- Keeps weld spatter and grit off the guide rail along one side of a floor track. One guard covers a stretch of 2,760 mm, and the next follows end to end.
- All sizes from the track's centre line and the floor:
  - rail: 357 to 403 mm out, top at 218 mm
  - track beam to fix to: 8 mm wall, outer face 440 mm out, flat from 61 to 149 mm high, with foot ribs welded to it up to 120 mm high
  - passing slide: edge 430 mm out, with screw heads up to 288 mm high
  - taller things on the slide: up to 341 mm out at this height
- No load but its own weight and a careless boot.
- It must come off for rail service.
- 240 a year.

Spatter and boots call for steel, and the shape is one long bend, so this is 2 mm DC01 sheet, laser-cut and folded once.

The upright side is 175 mm high and lies flat on the beam's outer face, which leaves 10 mm to the passing slide. It rises from 125 to 300 mm, and so starts 5 mm above the foot ribs. The roof's underside is then 10 mm above the screw heads. The roof measures 92 mm over the bend and ends 350 mm from the centre line: 7 mm past the rail's inner edge, and 9 mm short of what stands on the slide.

The length is 2,750 mm, so neighbours have a 10 mm gap for tolerance and paint. Four 6.6 mm holes, 850 mm apart, take M6 screws into the beam's wall. They sit 13 mm above the lower edge, on the flat below the beam's rounded corner. The bend stiffens the free upper edge, so no ribs or end plates are needed.

CAD program (FreeCAD, mm):

```python
"""Guard. x runs along the track, and y upward from the lower edge, 125 above the floor; z runs from the upright side's outer face, 442 out, toward the track's centre line."""

import FreeCAD as App
import Part
from FreeCAD import Vector
import math

CLEAR = {3: 3.4, 4: 4.5, 5: 5.5, 6: 6.6, 8: 9, 10: 11, 12: 13.5, 16: 17.5, 20: 22}
THIN_BEND = 2.5
GUARD, GUARD_T, GUARD_TOP = (2750, 175, 92), 2, 300  # length, side, top
GUARD_HOLES, GUARD_SCREW_Z = [100 + 850 * k for k in range(4)], 138


def folded(length, width, leg, thickness, radius):
    """Sheet along x with its web on z = 0: an angle from y = 0 with its leg at y = width."""
    outer = radius + thickness
    y, z = width - outer, outer  # centre of the bend
    c = math.sqrt(0.5)
    edges = [
        Part.LineSegment(Vector(0, 0, 0), Vector(0, y, 0)),
        Part.Arc(Vector(0, y, 0), Vector(0, y + outer * c, z - outer * c), Vector(0, width, z)),
        Part.LineSegment(Vector(0, width, z), Vector(0, width, leg)),
        Part.LineSegment(Vector(0, width, leg), Vector(0, width - thickness, leg)),
        Part.LineSegment(Vector(0, width - thickness, leg), Vector(0, width - thickness, z)),
        Part.Arc(Vector(0, width - thickness, z), Vector(0, y + radius * c, z - radius * c), Vector(0, y, thickness)),
        Part.LineSegment(Vector(0, y, thickness), Vector(0, 0, thickness)),
        Part.LineSegment(Vector(0, 0, thickness), Vector(0, 0, 0)),
    ]
    profile = Part.Wire([edge.toShape() for edge in edges])
    return Part.Face(profile).extrude(Vector(length, 0, 0))


part = folded(*GUARD, GUARD_T, THIN_BEND)
holes = [
    Part.makeCylinder(CLEAR[6] / 2, GUARD_T, Vector(x, GUARD_SCREW_Z - GUARD_TOP + GUARD[1], 0))
    for x in GUARD_HOLES
]

result = part.cut(holes)
Part.show(result)
```
